Grippers are bolted to a robot's last axis through this part. Heights run from the tool face up to the reducer.

- Tool side, ISO 9409-1-160-6-M10: six M10 on 160 mm, pilot bore 100, a 10 mm pin hole at radius 80. Grippers centre in the bore, so the rim needn't have the standard's 200 mm. A gripper's pilot enters by 6 mm and is hollow, 86 mm inside.
- Reducer output: face at 26, hub 120 across, eight M12 on 66 mm, a 10 mm pin hole at radius 43, midway between two of them. Its oil must drain through the middle.
- Fixed reducer case from 34 up; fixed ring, 192 mm bore, from 12 up.
- A pointed gauge feeler comes in sideways at height 23 and works at radius 92. It must find one zero angle in a 90° groove: there the tool side's pin hole stands 44° round from the feeler, counter-clockwise as seen from the reducer.
- Loads: 180 kg; 1,020 Nm peak torque.
- 400 a year.

C45 gives durable threads for grippers that are changed often. The part is round, so it is turned, then drilled, tapped and reamed in a jig. The notch in its rim is milled with a 90° cutter.

It is 184 mm across, which puts the rim where the feeler works and leaves 4 mm to the fixed ring. It is 32 thick, 2 mm short of the reducer's case. A recess 6 deep centres it on the 120 mm hub.

The 100 mm pilot bore is 14 deep, so the M12 heads, 12 high, stay 2 mm behind the tool face and inside the gripper's hollow pilot. The web between is 12 thick. Eight screws at about 70 kN each, with friction of 0.1 at radius 33, hold 1,850 Nm against 1,020. The pin only keeps the zero.

A plug thread, M12×1.5, in the middle drains the oil. A V notch 2 mm deep runs up the rim for the feeler.

The model, in OpenSCAD:

```openscad
// Tool flange.

$fn = 96;

EDGE = 0.5;
NOTCH_DEPTH = 2;
NOTCH_L = 42;
GRIPPER_TURN = 44;
OUT_CIRCLE = [66, 8];
TOOL_CIRCLE = [160, 6];  // ISO 9409-1-160-6-M10
TOOL_DOWEL_AT = [0, 80];
TOOL_PILOT = 100;
TOOL_FLANGE_PROFILE = [
    [0, 14],
    [TOOL_PILOT / 2, 14],
    [TOOL_PILOT / 2, EDGE], [TOOL_PILOT / 2 + EDGE, 0],
    [92 - EDGE, 0], [92, EDGE],
    [92, 32 - EDGE], [92 - EDGE, 32],
    [60 + EDGE, 32], [60, 32 - EDGE],
    [60, 26],
    [0, 26]
];
CARRIER_DOWEL_TURN = 22.5;
eps = 1;

module bolt_circle(d, count, z = 0) {
    for (k = [0 : count - 1])
        rotate(360 * k / count)
            translate([d / 2, 0, z])
                children();
}

// A hole upward from its mouth.
module drill(d, depth, through = true) {
    translate([0, 0, -eps])
        cylinder(d = d, h = depth + eps + (through ? eps : 0));
}

// A zeroing notch along Z, open toward +X.
module notch() {
    linear_extrude(NOTCH_L, center = true)
        polygon([
            [-NOTCH_DEPTH, 0],
            [NOTCH_DEPTH, -2 * NOTCH_DEPTH],
            [NOTCH_DEPTH, 2 * NOTCH_DEPTH]
        ]);
}

difference() {
    rotate_extrude($fn = 360)
        polygon(TOOL_FLANGE_PROFILE);

    // Carrier screws
    bolt_circle(OUT_CIRCLE[0], OUT_CIRCLE[1], 14)
        drill(13, 12);

    // Tool threads
    bolt_circle(TOOL_CIRCLE[0], TOOL_CIRCLE[1])
        drill(10, 32);

    // Tool dowel, blind
    translate(TOOL_DOWEL_AT)
        drill(10, 12, through = false);

    // Carrier dowel
    rotate(CARRIER_DOWEL_TURN)
        translate([43, 0, 14])
            drill(10, 12);

    // Centre thread
    translate([0, 0, 14])
        drill(12, 12);

    rotate(90 - GRIPPER_TURN)
        translate([92, 0, 16])
            notch();
}
```
